Design the white cover over the top of a serving robot's arch. Heights are from the ground, y rearward from the middle.

It continues two 3 mm skins, bowed to R1250: the front one ends at height 804, 274 wide, with a 1.5 mm tongue standing 7 higher; the rear one, with the same tongue, ends at 944, 192 wide. Their legs lean inward by 3 degrees. A black liner closes the arch from inside. It meets the white skin 24 behind the skin's face: at y −192 and 184 at those two ends, and at height 1,040 over the middle. Steel ties below, topped at 1,041, have holes for 3.5 mm screws from underneath at (±50, ±80).

In front sits a screen housing, leaning back 27 degrees. Its four screws lie at ±98 across and ±25 along the slope from (0, −182, 1,000), and its plugs need 60 × 70. A speaker, 56 × 28, sounds forward at height 916. A circuit board with holes on 50 × 74 hangs at (0, −10), its top at 1,052.

A 22 mm emergency stop sits at (0, 180, 1,028), facing rearward and 43 degrees up. Yearly: 1,000.

One ABS moulding with a 3 mm wall covers the whole crown, so no seam crosses the top. It opens vertically; the legs' 3 degree lean is the draft for its front and rear faces.

The speaker's grille does not lie in that direction. A slide forms its 165 holes of 2.6 mm, together with the 6 mm high pad they sit on, and a second slide in the core shapes the pad's back. The slanted holes for the stop button and the housing's screws are drilled in a jig, which spares further slides.

Two flats are sunk into the bowed surface, one for the screen housing, with a 60 × 70 mm window, and one for the stop button.

Inside, four 7 mm bosses come down to the ties and four of 6 mm hold the board. Six slotted ribs hook over the front skin's tongue and keep the long front apron flush, since the nearest screws into the ties are over 200 mm higher. The ribs' upper ends, at height 860, stand 1.9 mm out from the leaning wall, so the slide in the core reaches down to them and 112 mm to each side.

CAD program (CadQuery, mm):

```python
"""Head cover.

The arch's spine is the line where white skin and black liner meet; a run is a distance along it from a leg's foot.
"""

from math import atan2, cos, degrees, radians, sin, sqrt, tan
import cadquery as cq

SIDES = (1, -1)
FAR = 1500
CLEARANCE = {3: 3.4}  # ISO 273, medium
WALL = 3
PIN_DRAFT = 0.6
PLATE = 4
DECK_Z = 251
LEAN, FOOT_SPAN, CROWN_Z, CROWN_BOW, CORNER_R = 3, 220.5, 1040, 2000, 74
SKIN_DEPTH, SKIN_FLANK, SKIN_BOW, SKIN_EDGE_R = 24, 20, 1250, 8
FRONT_ROWS = [(-10, 192), (30, 191), (69, 183), (99, 172), (149, 161), (209, 154), (289, 149), (556, 137), (715, 130),
              (825, 121)]  # run, half width
REAR_ROWS = [(-10, 192), (40, 189), (69, 176), (102, 150), (134, 131), (170, 121), (210, 116), (300, 112), (550, 103), (700, 96),
             (760, 95), (830, 100)]
FRONT_SEAM, FRONT_GAP, REAR_SEAM = 555, 2.4, 695
FORK_X = (-110, -90, -20, 20, 90, 110)
FORK_TOP = 860
GRILLE_Z, GRILLE_PITCH, GRILLE_COUNT, GRILLE_D = 921, 5, (33, 5), 2.6
SWELL, SWELL_R, SWELL_RUNS, SWELL_HALF = 6, 20, (614, 647, 684, 695), (92, 108)  # pad of the grille; half widths of its top and foot
STOP_RUN = 768
STOP_HOLE = 22.3
STOP_SEAT = 22.3
SCREEN_AT, SCREEN_TILT = (0, -194, 1021), 27
POD_SEAT, POD_SEAT_Y, POD_SEAT_WIDTH, POD_WINDOW = 20, -13, 208, (60, 70)  # flat of the head under the pod
HEAD_BOARD = (60, 84)
BOARD = 1.6
BOARD_EDGE = 5
UPRIGHT_X = 50
TIE_Z = 1037


def pos(x, y, z):
    return cq.Location(cq.Vector(x, y, z))


def tip(angle):
    """A turn about x."""
    return cq.Location(cq.Vector(0, 0, 0), cq.Vector(1, 0, 0), angle)


def on(frame):
    """A workplane on a frame."""
    return cq.Workplane(cq.Plane(frame))


def leg_run():
    """Length of a leg's straight, up to the corner that joins it to the bowed crown."""
    a = radians(LEAN)
    y, z = FOOT_SPAN - CORNER_R * cos(a), DECK_Z - CORNER_R * sin(a) - CROWN_Z + CROWN_BOW
    along = z * cos(a) - y * sin(a)
    return sqrt(along ** 2 - y * y - z * z + (CROWN_BOW - CORNER_R) ** 2) - along


FRONT = pos(0, -FOOT_SPAN, DECK_Z) * tip(90 - LEAN)  # y up the leg, z outward
HALF_TURN = cq.Location(cq.Vector(0, 0, 0), cq.Vector(0, 0, 1), 180)
REAR = HALF_TURN * FRONT
LEG_RUN = leg_run()
CORNER = (FRONT * pos(0, LEG_RUN, -CORNER_R)).toTuple()[0]
CROWN_ANGLE = atan2(-CORNER[1], CORNER[2] - CROWN_Z + CROWN_BOW)
CORNER_RUN = CORNER_R * (radians(90 - LEAN) - CROWN_ANGLE)
ARCH_RUN = 2 * (LEG_RUN + CORNER_RUN + CROWN_BOW * CROWN_ANGLE)
ARCH_ROWS = FRONT_ROWS + [(ARCH_RUN - run, half) for run, half in reversed(REAR_ROWS)]


def station(run):
    """Frame on the spine at a run from the front foot: y along it, z outward."""
    place, left = FRONT * pos(0, min(run, LEG_RUN), 0), max(run - LEG_RUN, 0)
    for radius, length in ((CORNER_R, CORNER_RUN), (CROWN_BOW, 2 * CROWN_BOW * CROWN_ANGLE), (CORNER_R, CORNER_RUN)):
        step = min(left, length)
        place, left = place * pos(0, 0, -radius) * tip(-degrees(step / radius)) * pos(0, 0, radius), left - step
    return place * pos(0, left, 0)


def span(z, depth):
    """Half the distance between the legs at a height, at a depth outward from the spine."""
    return FOOT_SPAN - (z - DECK_Z) * tan(radians(LEAN)) + depth / cos(radians(LEAN))


SCREEN = pos(*SCREEN_AT) * tip(90 - SCREEN_TILT)
POD_FLAT = SCREEN * pos(0, POD_SEAT_Y, -POD_SEAT)
STOP = station(ARCH_RUN - STOP_RUN) * pos(0, 0, STOP_SEAT)
HEAD_SCREWS = cq.Workplane("XY", origin=(0, 0, TIE_Z)).rarray(2 * UPRIGHT_X, 160, 2, 2)
BOARD_SCREWS = cq.Workplane("XY", origin=(0, -10, 1052 - BOARD)).rarray(
    HEAD_BOARD[0] - 2 * BOARD_EDGE, HEAD_BOARD[1] - 2 * BOARD_EDGE, 2, 2)


def outline(points, grow=0.0):
    """A polygon, grown outward."""
    wire = cq.Wire.makePolygon([cq.Vector(x, y, 0) for x, y in points], close=True)
    if grow:
        wire = wire.offset2D(grow, "intersection")[0]
    return cq.Sketch().face(wire)


def mirrored(points):
    """A whole outline from its half at +x."""
    return [*points, *[(-x, y) for x, y in reversed(points)]]


def rounded(size, radius, grow=0.0):
    return cq.Sketch().rect(size[0] + 2 * grow, size[1] + 2 * grow).vertices().fillet(radius + grow)


def bosses(seats, grip, d, length):
    """Drafted screw bosses that start a grip above the seats."""
    boss = cq.Solid.makeCone(d / 2, d / 2 + length * tan(radians(PIN_DRAFT)), length, cq.Vector(0, 0, grip))
    return seats.eachpoint(lambda loc: boss.moved(loc), True, True)


def cores(seats, d, depth):
    """Drafted holes that are d across at half their depth."""
    taper = depth / 2 * tan(radians(PIN_DRAFT))
    core = cq.Solid.makeCone(d / 2 + taper, d / 2 - taper, depth)
    return seats.eachpoint(lambda loc: core.moved(loc), True, True)


def fair(rows, at):
    """Value and slope on a curve that passes through the rows and never overshoots them."""
    rates = [(b[1] - a[1]) / (b[0] - a[0]) for a, b in zip(rows, rows[1:])]
    slopes = [rates[0], *(2 * p * q / (p + q) if p * q > 0 else 0 for p, q in zip(rates, rates[1:])), rates[-1]]
    k = max([0] + [i for i, row in enumerate(rows[:-1]) if row[0] <= at])
    step, x = rows[k + 1][0] - rows[k][0], at - rows[k][0]
    square, cube = (3 * rates[k] - 2 * slopes[k] - slopes[k + 1]) / step, (slopes[k] + slopes[k + 1] - 2 * rates[k]) / step ** 2
    return rows[k][1] + x * (slopes[k] + x * (square + x * cube)), slopes[k] + x * (2 * square + 3 * x * cube)


def spaced(start, end, step):
    count = round(abs(end - start) / step)
    return [start + (end - start) * k / count for k in range(count + 1)]


def band_section(half, slope, inset):
    """Section of the white skin (bowed, toward +z), running past the spine."""
    a, r, past = radians(SKIN_FLANK), SKIN_EDGE_R - inset, 3 + inset
    foot = half - inset * sqrt(1 + tan(a) ** 2 + slope ** 2)
    z, b = SKIN_DEPTH - SKIN_EDGE_R, 0.0
    for _ in range(8):
        x = foot - z * tan(a) - r / cos(a)
        rise = sqrt((SKIN_BOW - SKIN_EDGE_R) ** 2 - x * x)
        z, b = SKIN_DEPTH - SKIN_BOW + rise, atan2(x, rise)
    turns = (a, (a + radians(90) - b) / 2, radians(90) - b)
    p = [cq.Vector(u, 0, v) for u, v in mirrored([(foot + past * tan(a), -past), *[(x + r * cos(t), z + r * sin(t)) for t in turns]])]
    return cq.Wire.assembleEdges([
        cq.Edge.makeLine(p[0], p[1]),
        cq.Edge.makeThreePointArc(p[1], p[2], p[3]),
        cq.Edge.makeThreePointArc(p[3], cq.Vector(0, 0, SKIN_DEPTH - inset), p[4]),
        cq.Edge.makeThreePointArc(p[4], p[5], p[6]),
        cq.Edge.makeLine(p[6], p[7]),
        cq.Edge.makeLine(p[7], p[0]),
    ])


def crown_form(inset):
    """The skin over the top of the arch."""
    runs = spaced(FRONT_SEAM - 20, ARCH_RUN - REAR_SEAM + 20, 18)
    sections = [band_section(*fair(ARCH_ROWS, run), inset).moved(station(run)) for run in runs]
    return cq.Workplane(obj=cq.Solid.makeLoft(sections))


def arch_opening():
    """All that lies inside the spine."""
    runs = [-100, LEG_RUN, LEG_RUN + CORNER_RUN / 2, LEG_RUN + CORNER_RUN]
    p = mirrored([station(run).toTuple()[0][1:] for run in runs])
    return (
        cq.Workplane("YZ")
        .moveTo(*p[6])
        .lineTo(*p[7])
        .lineTo(*p[0])
        .lineTo(*p[1])
        .threePointArc(p[2], p[3])
        .threePointArc((0, CROWN_Z), p[4])
        .threePointArc(p[5], p[6])
        .close()
        .extrude(300, both=True)
    )


def swell(inset):
    """The pad under the screen, bowed like the skin; its four flanks run on into the wall."""
    (low, start, end, high), (top, foot) = SWELL_RUNS, SWELL_HALF
    side = [(7 * high - 6 * end, -6 * SWELL), (end, SWELL), (start, SWELL), (7 * low - 6 * start, -6 * SWELL)]
    brink = sqrt((SKIN_BOW + SWELL) ** 2 - top ** 2) - SKIN_BOW
    fall = brink - sqrt(SKIN_BOW ** 2 - foot ** 2) + SKIN_BOW
    plan = mirrored([(3 * foot - 2 * top, brink - 3 * fall), (2 * top - foot, brink + fall)])
    flanks = cq.Workplane("XZ", origin=(0, 0, SKIN_DEPTH)).placeSketch(outline(plan, -inset)).extrude(-FAR)
    limits = cq.Workplane("XY", origin=(0, (low + high) / 2, SKIN_DEPTH / 2)).box(
        2 * foot + 4, high - low + 4, FAR, centered=(True, True, False))
    return (
        cq.Workplane("YZ", origin=(0, 0, SKIN_DEPTH))
        .placeSketch(outline(side, -inset).vertices(">Y").fillet(SWELL_R - inset))
        .revolve(360, (0, -SKIN_BOW, 0), (1, -SKIN_BOW, 0))
        .intersect(flanks)
        .edges("not <Z")
        .filter(lambda e: e.BoundingBox().ylen > 1 and abs(e.Center().x) > 1)
        .fillet(0.8 * SWELL_R - inset)
        .intersect(limits)
    )


def head_form(inset):
    pod_seat = (
        on(POD_FLAT * pos(0, 0, -inset))
        .placeSketch(rounded((POD_SEAT_WIDTH, 220), 5, inset * 0.8))
        .extrude(30, taper=-4)
    )
    stop_seat = on(STOP * pos(0, 0, -inset)).box(200, 80, 20, centered=(True, True, False))
    return crown_form(inset).cut(pod_seat).cut(stop_seat).union(swell(inset).val().moved(FRONT))


def grille_pins():
    return (
        cq.Workplane("XZ", origin=(0, -span(GRILLE_Z, 12), GRILLE_Z))
        .rarray(GRILLE_PITCH, GRILLE_PITCH, *GRILLE_COUNT)
        .circle(GRILLE_D / 2)
        .extrude(20 + SWELL)
    )


def apron_forks():
    """Slotted ribs that hook the head's apron over the front panel's tongue"""
    forks = cq.Workplane()
    for x in FORK_X:
        wall = SKIN_DEPTH - SKIN_BOW + sqrt((SKIN_BOW - WALL) ** 2 - x * x)
        _, y, z = (FRONT * pos(x, FRONT_SEAM + FRONT_GAP / 2 + 0.5, wall)).toTuple()[0]
        rib = (
            cq.Workplane("XY", origin=(x, y + 1.4, z))
            .placeSketch(rounded((1.4, 5.4), 0.3))
            .extrude(FORK_TOP - z, taper=-PIN_DRAFT)
        )
        slot = (
            cq.Workplane("YZ", origin=(x, y, z))
            .polyline([(-3, -1), (2.9, -1), (2.1, 5.5), (-3, 5.5)])
            .close()
            .extrude(2, both=True)
        )
        forks = forks.union(rib.cut(slot))
    return forks


def head_moulding():
    """The head before its grille and its drilled holes."""
    head = head_form(0)
    # cut off square to each leg
    for leg, run in ((FRONT, FRONT_SEAM + FRONT_GAP / 2), (REAR, REAR_SEAM)):
        head = head.cut(on(leg * pos(0, run - 50, 0)).box(400, 100, 100))
    fittings = (
        bosses(HEAD_SCREWS, PLATE, 7, 30)
        .union(bosses(BOARD_SCREWS, BOARD, 6, 15))
        .union(apron_forks())
        .intersect(crown_form(2))
    )
    return (
        head.cut(arch_opening())
        .cut(head_form(WALL))
        .cut(on(POD_FLAT).box(*POD_WINDOW, 3 * WALL))
        .union(fittings)
        .cut(cores(HEAD_SCREWS, 2.7, 21.5))
        .cut(cores(BOARD_SCREWS, 2.3, 10.4))
    )


stop_hole = on(STOP * pos(0, 0, 1)).circle(STOP_HOLE / 2).extrude(-6)  # IEC 60947-5-1 hole for a 22 mm button
pod_holes = (
    on(POD_FLAT * pos(0, 0, -WALL - 0.5))
    .rarray(196, 50, 2, 2)
    .circle(CLEARANCE[3] / 2)
    .extrude(4.5)
)

result = head_moulding().cut(grille_pins()).cut(stop_hole).cut(pod_holes)
```
